The top of each wheel's spring and damper hangs from a short beam that stands out from an upright post on a vehicle's side; the vehicle has four, and one vehicle is built a year. From the damper's upper eye as datum, the face of the post (120 x 80 x 4 box, welded aluminium) is 160 mm away along the vehicle, the post's outward face is 55 mm outboard and the body wall 65 mm inboard; two lugs that hold the eye are welded under the beam, 50 mm above the eye, a 9.5 mm stiffening plate must fit between beam and wall, and a flat 4.8 mm gusset covers the outward faces of post and beam. At full bump the spring pushes up with 12.6 kN, leaning 19 degrees inboard, over and over, in road dirt and salt.

The spring's 12.6 kN leans, so 11.9 kN push up and 4.1 kN inboard; at 160 mm they bend the root by 1.9 and 0.66 kN m. I use 6061-T6 box, 110 wide, 65 high and 4 thick, which welds to the post. Its section moduli are 29,000 and 39,000 mm³, so alone it would see 66 + 17 = 83 MPa in its lower outer corner; the gusset and the inner plate share that, which matters because the alloy is soft beside the weld, and because a welded root bears only about 20 MPa when the load comes over and over. Both plates rise to 300 mm above the beam's underside at the post, and bring the root down to about 10 MPa.

The width comes from the neighbours. Centred on the eye, 110 mm brings the outer wall flush with the post, so one flat gusset lies on both, and leaves 10 mm at the body wall for the inner plate. The beam is sawn square to 215 mm, 55 past the eye, which gives both lugs full seats. Three 6.1 mm rivet holes go through the outer wall only, at mid-height, where vertical bending is least. They are drilled together with the gusset.

The model, in CadQuery:

```python
"""Tower beam. x runs along it from the post's face, -y points outboard, and z = 0 is its mid-height; the damper's eye lies at (160, 0, -82.5)."""

import cadquery as cq

TOWER_W, TOWER_H, TOWER_WALL = 110, 65, 4
TOWER_POST_H = 80
RIVET_HOLE = 6.1
TOWER_BEAM_L = 215
BEAM_RIVETS = (90, 155, 220)


beam = (
    cq.Workplane("YZ")
    .rect(TOWER_W, TOWER_H)
    .rect(TOWER_W - 2 * TOWER_WALL, TOWER_H - 2 * TOWER_WALL)
    .extrude(TOWER_BEAM_L)
)
rivets = (
    cq.Workplane("XZ")
    .pushPoints([(y - TOWER_POST_H / 2, 0) for y in BEAM_RIVETS])
    .circle(RIVET_HOLE / 2)
    .extrude(TOWER_W)
)

result = beam.cut(rivets)
```
